We need the outer half of the armour over a toy robot's right knee. It also carries the outer end of the knee joint.

Take the knee axis at the leg's seam plane as datum. The shin has an 8.48 mm hole on the axis, its outer face 14.25 mm outboard, and our part moves with the shin. Outside that lies the thigh's cheek, from 14.5 to 17 mm, with an 8.63 mm hole that has to turn freely. The thigh's front is 24.5 mm ahead of the axis at 10 mm up and 27 mm at 22 up, and it tilts 7° each way.

The inner half brings two screws. One is on the axis, in a tube that ends 9 mm outboard with a recess 1 mm deep. The other is 32.6 ahead and 4.5 below, meeting us 1 mm inboard of the seam. Lifting the robot by a foot puts about 40 N on our end of the joint. Expect knocks. 100,000 a year.

Making the guard carry the knee saves a separate axle. From the middle of the guard a post runs inward through thigh and shin. It is about 8.4 mm across there: close in the shin's 8.48 mm hole, and free in the thigh's 8.63 mm one. Its last stretch steps down to 5.2 mm and enters the recess of the inner half's tube, so the screw ties both halves together on the axis.

The piece is moulded in blue ABS, in the main 1.75 mm thick. The post's wall is about 3.3 mm, which may show as a sink mark in the middle of the disc, and the ring groove in the disc's face leaves only 1.1 mm round the post. A band 17.5 mm high carries a 33 mm disc over the joint. Over the thigh's cheek the band's inside lies 19 to 19.75 mm from the seam, which leaves the cheek 2 mm or more.

In front, three stepped plates cover the knee from 30 mm below the axis to 28 above, and take the knocks. Behind them the guard is cut away along a sloping line that keeps clear of the thigh as it tilts. A second boss near the front edge holds the plates' seam shut.

CAD program (CadQuery, mm):

```python
"""Right knee guard outer. It is drawn as the left one and mirrored at the end.
In the result the knee axis meets the leg's seam plane at (-48, 0, 106); outboard is -x, ahead is -y and up is +z."""

import math
import cadquery as cq

# Drawn in the parting frame: x is a, y is s (both in the seam plane) and z is the height h along the pull.
WALL = 1.7
DRAFT = math.tan(math.radians(1.5))
CORE_DRAFT = math.tan(math.radians(0.7))
PIN_DRAFT = math.tan(math.radians(0.6))
PILOT_D = 2.05
BOSS_D = 5.2
SPIGOT = 1.0
PILOT_DEPTH = 18.5


def toward(p, q, t):
    return tuple(a + (b - a) * t for a, b in zip(p, q))


def arch(a0, a1, h, shape):
    """Poles of a half section from a0 over the height h to a1.
    shape: chamfer widths at a0 and a1, chamfer heights, bow of the sides."""
    c0, c1, h0, h1, bow = shape
    fit = min(1, 0.9 * (a1 - a0) / (c0 + c1 + 2 * bow), 0.9 * h / max(h0, h1))
    c0, c1, h0, h1, bow = (v * fit for v in (c0, c1, h0, h1, bow))
    p0, q0 = (a0 + bow, h - h0), (a0 + bow + c0, h)
    p1, q1 = (a1 - bow, h - h1), (a1 - bow - c1, h)
    poles = [(a0, 0), (a0, p0[1] / 3), (a0, p0[1] * 2 / 3), p0]
    for p, q in ((p0, q0), (q0, q1), (q1, p1)):
        poles += [toward(p, q, 1 / 3), toward(p, q, 2 / 3), q]
    return poles + [(a1, p1[1] * 2 / 3), (a1, p1[1] / 3), (a1, 0)]


def lessened(shape, a0, a1, h):
    """The section's corners on a body that is smaller by a0 and a1 at its sides and by h in height."""
    return (*(max(c - by * 0.5, c / 4) for c, by in zip(shape[:4], (a0, a1, h, h))), shape[4])


def between(p, q, t):
    return [u + (v - u) * t for u, v in zip(p, q)]


def mean(p, q):
    pairs = zip(p.toTuple(), q.toTuple())
    return cq.Vector(*(2 * u * v / (u + v) if u * v > 1e-12 else 0 for u, v in pairs))


def curves(net):
    return [cq.Edge.makeBezier(net[i:i + 4]) for i in range(0, len(net) - 1, 3)]


def section(net):
    return cq.Wire.assembleEdges([*curves(net), cq.Edge.makeLine(net[-1], net[0])])


def blend(nets, t):
    """The section at t along a strip with four nets of poles."""
    weights = ((1 - t) ** 3, 3 * t * (1 - t) ** 2, 3 * t ** 2 * (1 - t), t ** 3)
    return [a * weights[0] + b * weights[1] + c * weights[2] + d * weights[3] for a, b, c, d in zip(*nets)]


def body(rows, start, end, wall=0.0, smooth=True):
    """A drafted half body on one side of its parting, lofted along s through rows (s, a0, a1, h, section).
    start, end: (depth, across, down) chamfers that end. wall: the same body that much further in;
    it then reaches 1 past the parting, so that a half shell is the one less the other."""
    sink, last = 1.0 * (wall > 0), len(rows) - 1
    given = rows

    def thick(k, i):
        lean = max(abs((given[j + 1][i] - given[j][i]) / (given[j + 1][0] - given[j][0])) for j in (k - 1, k) if 0 <= j < last)
        return wall * min(math.hypot(1, lean * (0.85 if smooth else 1)), 1.7)

    def poles(s, a0, a1, h, shape):
        return [cq.Vector(a, s, z) for a, z in arch(a0, a1, h, shape)]

    rows = [
        (r[0] + wall * ((k == 0) - (k == last)), r[1] + thick(k, 1), r[2] - thick(k, 2), r[3] - thick(k, 3) + sink,
         lessened(r[4], wall, wall, wall))
        for k, r in enumerate(given)
    ]
    nets, tips = [poles(*r) for r in rows], []
    for k, j, how in ((0, 1, start), (last, last - 1, end)):
        depth, across, down = (max(v - wall * 0.5, v / 4) for v in how)
        s, a0, a1, h, shape = rows[k]
        tips.append(poles(s, a0 + across, a1 - across, h - down, lessened(shape, across, across, down)))
        nets[k] = between(nets[k], nets[j], depth / abs(nets[j][0].y - s))

    strips = [[p, q] for p, q in zip(nets, nets[1:])]
    if smooth:
        steps = [q[0].y - p[0].y for p, q in strips]
        rates = [[(v - u) * (1 / d) for u, v in zip(p, q)] for (p, q), d in zip(strips, steps)]
        slopes = [rates[0], *([mean(u, v) for u, v in zip(a, b)] for a, b in zip(rates, rates[1:])), rates[-1]]
        strips = [
            [p, [u + m * (d / 3) for u, m in zip(p, out)], [v - m * (d / 3) for v, m in zip(q, back)], q]
            for (p, q), d, out, back in zip(strips, steps, slopes, slopes[1:])
        ]
    strips = [[tips[0], nets[0]], *strips, [nets[-1], tips[1]]]

    middle, length, tall = (rows[0][0] + rows[-1][0]) / 2, rows[-1][0] - rows[0][0], max(r[3] for r in rows)

    def draw(v, centre, size, h, slope):
        return v + (centre - v) * h * min(2 * slope / size, 0.4 / tall)

    def drafted(n):
        centre, size = (n[0].x + n[-1].x) / 2, n[-1].x - n[0].x
        return [cq.Vector(draw(p.x, centre, size, p.z, 1.3 * DRAFT), draw(p.y, middle, length, p.z, DRAFT), p.z - sink) for p in n]

    strips = [[drafted(n) for n in strip] for strip in strips]
    sides = []
    for strip in strips:
        if len(strip) == 2:
            sides += [cq.Face.makeRuledSurface(e, f) for e, f in zip(curves(strip[0]), curves(strip[1]))]
        else:
            loft = cq.Solid.makeLoft([section(blend(strip, t)) for t in (0, 0.25, 0.5, 0.75, 1)])
            sides += [f for f in loft.Faces() if len(f.Vertices()) == 4 and f.Center().z > 0.01 - sink]

    first, final = strips[0][0], strips[-1][-1]
    rim = [e for f in sides for e in f.Edges() if max(e.startPoint().z, e.endPoint().z) < 1e-4 - sink]
    rim += [cq.Edge.makeLine(n[0], n[-1]) for n in (first, final)]
    flats = [cq.Face.makeFromWires(w) for w in (section(first), section(final), cq.Wire.assembleEdges(rim))]
    return cq.Workplane(obj=cq.Solid.makeSolid(cq.Shell.makeShell(sides + flats)))


def contour(outline, h, inset=0.0):
    """The closed wire through clockwise corners (a, s) or (a, s, radius) at the height h, drawn in by inset."""
    points = [complex(*p[:2]) for p in outline]
    corners = []
    for k, p in enumerate(points):
        before, after = points[k - 1], points[(k + 1) % len(points)]
        u, v = (p - before) / abs(p - before), (after - p) / abs(after - p)
        turn = math.atan2((v / u).imag, (v / u).real)
        tip = p - (u + v) / abs(u + v) * 1j * inset / math.cos(turn / 2)
        r = outline[k][2] - inset if len(outline[k]) > 2 else 0
        back = r * math.tan(abs(turn) / 2)
        mid = tip + (v - u) / abs(v - u) * back * math.tan(abs(turn) / 4) if r else None
        corners.append((tip - u * back, mid, tip + v * back))

    def at(p):
        return cq.Vector(p.real, p.imag, h)

    edges = []
    for (p, mid, q), (following, _, _) in zip(corners, corners[1:] + corners[:1]):
        if mid is not None:
            edges.append(cq.Edge.makeThreePointArc(at(p), at(mid), at(q)))
        edges.append(cq.Edge.makeLine(at(q), at(following)))
    return cq.Wire.assembleEdges(edges)


def rod(at, *profile):
    """A round feature along the pull, from (radius, height) pairs."""
    plane = cq.Plane(origin=(at[0], at[1], 0), xDir=(0.8, 0.6, 0), normal=(0.6, -0.8, 0))
    return cq.Workplane(plane).polyline(profile).close().revolve(360, (0, 0, 0), (0, 1, 0))


KNEE_Z = 106
LEG_X = 48
KNEE = (0, KNEE_Z)
KNEE_SCREW, KNEE_AXLE = (-32.6, 101.5, 1), (*KNEE, -8)
BAND_Z, DISC_R, KNEE_WALL = (96.5, 114), 16.5, 1.75
BAND_HEIGHT = 21.5


def knee_form(wall):
    h = BAND_HEIGHT
    rows = [(76, -32, 11.5, 3), (90, -37, 17.5, 6), (BAND_Z[0] - 1.5, -38.5, h, 16), (BAND_Z[1] + 1.5, -39.5, h, 16), (119, -39.5, 18, 8), (134, -38.5, 11, 4)]
    carrier = body([(z, y, 0, top, (c, 1, top - 9.5, 1, 0.6)) for z, y, top, c in rows], (2, 2, 2), (2, 2, 2), wall, smooth=False)
    rows = [(79, -35, 8.5), (92, -40.5, 13.5), (97, -41.5, 17), (113, -42.5, 16.5), (133, -41, 9)]
    plate = body([(z, y, y + 11, top, (2, 1, 2, 1, 1)) for z, y, top in rows], (1.5, 1.5, 1.5), (3, 2.5, 1.5), wall, smooth=False)
    rows = [(91, -43.6, 10), (98, -45, 11.3), (112, -45.8, 11.3), (120, -45.3, 10)]
    cap = body([(z, y, y + 12, top, (2.6, 1, 2.6, 1, 0.6)) for z, y, top in rows], (3.5, 2.6, 4), (3.5, 2.6, 4), wall)
    return carrier.union(plate).union(cap)


def knee_notch():
    """All behind the front plate, but for the band."""
    outline = [(-27, 70), (-28, 91), (-23.5, BAND_Z[0], 2), (-9, BAND_Z[0]), (-9, BAND_Z[1]), (-23, BAND_Z[1], 2), (-29.3, 119), (-34.6, 140), (22, 140),
               (22, 70)]
    top = BAND_HEIGHT + 0.3
    return cq.Solid.makeLoft([contour(outline, -1), contour(outline, top, (top + 1) * DRAFT)], True)


def knee_disc(wall):
    base, top = BAND_HEIGHT - 0.9, BAND_HEIGHT + 5.8
    if wall:
        return rod(KNEE, (0, base - 3), (DISC_R - wall, base - 3), (DISC_R - wall - 0.1, top - 3.6 - wall * 0.2), (DISC_R - wall - 2.6, top - wall * 1.3),
                   (0, top - wall * 1.3))
    return rod(KNEE, (0, base), (DISC_R, base), (DISC_R, base + 1.8), (DISC_R - 0.2, top - 3), (DISC_R - 3.4, top), (10, top), (9.4, top - 1.2),
               (5.8, top - 1.2), (5.2, top - 0.1), (0, top - 0.1))


def knee_boss():
    """The screw boss, ended inside the wall."""
    tip, top, r, bore = -KNEE_SCREW[2], 45, BOSS_D / 2, PILOT_D / 2
    floor = PILOT_DEPTH - KNEE_SCREW[2]
    boss = rod(KNEE_SCREW, (bore + 0.3, tip), (r, tip), (r + (top - tip) * CORE_DRAFT, top), (0, top), (0, floor),
               (bore - (floor - tip) * PIN_DRAFT, floor), (bore, tip + 0.4))
    below = cq.Workplane(origin=(KNEE_SCREW[0], KNEE_SCREW[1], -1)).box(8, 8, 2)
    return boss.intersect(knee_form(WALL / 2).union(below))


def knee_post():
    """The pivot post, ended inside the disc."""
    r, tip, top = BOSS_D / 2, -KNEE_AXLE[2], BAND_HEIGHT + 3.8
    post = rod(KNEE, (PILOT_D / 2 + 0.3, tip), (r, tip), (r, tip + SPIGOT + 0.2), (4.15, tip + SPIGOT + 0.2), (4.4, 30), (0.78, 30),
               (PILOT_D / 2, tip + 0.4))
    room = rod(KNEE, (0, -1), (15.5, -1), (15.5 - (top + 1) * CORE_DRAFT, top), (0, top))
    return post.intersect(room)


def make_left_knee_guard_outer():
    under_band = (
        cq.Workplane(origin=(-5, 105, -1))
        .rect(20, 30)
        .extrude(BAND_HEIGHT - KNEE_WALL + 1, taper=1.5)
    )
    bars = (
        cq.Workplane(origin=(*KNEE, BAND_HEIGHT + 4.2))
        .polarArray(7.6, 90, 360, 3)
        .rect(5.6, 2)
        .extrude(1.3, taper=math.degrees(math.atan(0.2)))
    )
    return (
        knee_form(0)
        .cut(knee_form(KNEE_WALL))
        .cut(knee_notch())
        .cut(under_band)
        .union(knee_disc(0))
        .union(bars)
        .cut(knee_disc(KNEE_WALL))
        .union(knee_boss())
        .union(knee_post())
    )


seam = cq.Plane(origin=(LEG_X, 0, 0), xDir=(0, 1, 0), normal=(1, 0, 0))
piece = make_left_knee_guard_outer().val().moved(seam.location)

result = cq.Workplane(obj=piece).mirror("YZ")
```
